- Job: keep rain out of the open top of a steel gate post, and cover its cut edge.
- The post is round tube, 32 mm outside with a 1.5 mm wall, cut square. Paint adds about 0.1 mm to each surface.
- It is put on by hand or with a light tap, after painting, and must stay on without tools or glue.
- The opened leaf passes 27 mm in front of the post's centre.
- No load but knocks and the odd hand. The gate isn't driven in by its post tops.
- Full sun, frost and rain for ten years.
- 20,000 a year.

A soft plastic cap can grip by its own stretch, so I choose LDPE in a UV-stabilised grade, injection moulded.

A plain bore would have to match the painted tube closely all along. Instead three ring ribs inside the skirt grip at 31.7 mm, 0.3 mm under the bare tube. That stretches them by about 1%, or 1.6% over the paint. Sloped flanks lead them onto the post and let them strip off the mould's core. They are spread over 16 mm of height, so the cap doesn't rock.

The skirt is 26 mm long with a 1.4 mm wall and 1 degree of draft, 36 mm across at the rim; that clears the leaf. A flat ring inside seats on the tube's end. The top is domed by 2 mm, so that water runs off.

CAD program (FreeCAD, mm):

```python
"""Post cap. Domed cap with three ring ribs that grip the post, whose end lies at z = 0."""

from math import atan, cos, radians, sin, sqrt, tan
import FreeCAD as App
import Part
from FreeCAD import Vector

POST_D = 32
POST_WALL = 1.5
DRAFT = 1
CAP_D, CAP_SKIRT, CAP_DOME, CAP_EDGE_R = 36, 26, 2, 2
CAP_WALL, RIB_ZS, RIB_W, RIB_H, RIB_LEAD = 1.4, (-4, -11, -18), 2, 1, 2
RIB_BORE = 31.7  # tight on the post

mouth = CAP_D / 2
crown = mouth - CAP_SKIRT * tan(radians(DRAFT))
bore = POST_D / 2 - POST_WALL


def dome_mid(top, half_width):
    """Middle of the arc that leaves (0, top) level and drops CAP_DOME over half_width."""
    half_angle = atan(CAP_DOME / half_width)
    radius = half_width / sin(2 * half_angle)
    return Vector(radius * sin(half_angle), 0, top - radius * (1 - cos(half_angle)))


# Rounded edge between dome and skirt: an arc tangent to both
top = Vector(0, 0, CAP_DOME + CAP_WALL)
corner = Vector(crown, 0, CAP_WALL)
skirt_end = Vector(mouth, 0, -CAP_SKIRT)
dome_r = (crown**2 + CAP_DOME**2) / (2 * CAP_DOME)
dome_center = top - Vector(0, 0, dome_r)

down = (skirt_end - corner).normalize()
outward = Vector(-down.z, 0, down.x)
start = corner - outward * CAP_EDGE_R
offset = start - dome_center
along = offset.dot(down)
setback = -along - sqrt(along**2 - offset.dot(offset) + (dome_r - CAP_EDGE_R) ** 2)
edge_center = start + down * setback

upward = (edge_center - dome_center).normalize()
between = (upward + outward).normalize()
edge_top = edge_center + upward * CAP_EDGE_R
edge_mid = edge_center + between * CAP_EDGE_R
edge_side = edge_center + outward * CAP_EDGE_R

inner_top = Vector(0, 0, CAP_DOME)
inner_edge = Vector(bore, 0, 0)
skirt = Part.makePolygon([
    edge_side,
    skirt_end,
    Vector(mouth - CAP_WALL, 0, -CAP_SKIRT),
    Vector(crown - CAP_WALL, 0, 0),
    inner_edge,
])
section = Part.Wire(
    [
        Part.Arc(top, dome_mid(CAP_DOME + CAP_WALL, crown), edge_top).toShape(),
        Part.Arc(edge_top, edge_mid, edge_side).toShape(),
    ]
    + skirt.Edges
    + [
        Part.Arc(inner_edge, dome_mid(CAP_DOME, bore), inner_top).toShape(),
        Part.LineSegment(inner_top, top).toShape(),
    ]
)
cap = Part.Face(section).revolve(Vector(0, 0, 0), Vector(0, 0, 1), 360)

for z in RIB_ZS:
    profile = Part.makePolygon([
        Vector(RIB_BORE / 2, 0, z),
        Vector(RIB_BORE / 2 + RIB_W * tan(radians(DRAFT)), 0, z - RIB_W),
        Vector(RIB_BORE / 2 + RIB_H, 0, z - RIB_W - RIB_LEAD),
        Vector(RIB_BORE / 2 + RIB_H, 0, z + RIB_LEAD),
        Vector(RIB_BORE / 2, 0, z),
    ])
    rib = Part.Face(profile).revolve(Vector(0, 0, 0), Vector(0, 0, 1), 360)
    cap = cap.fuse(rib)

result = cap
Part.show(result)
```
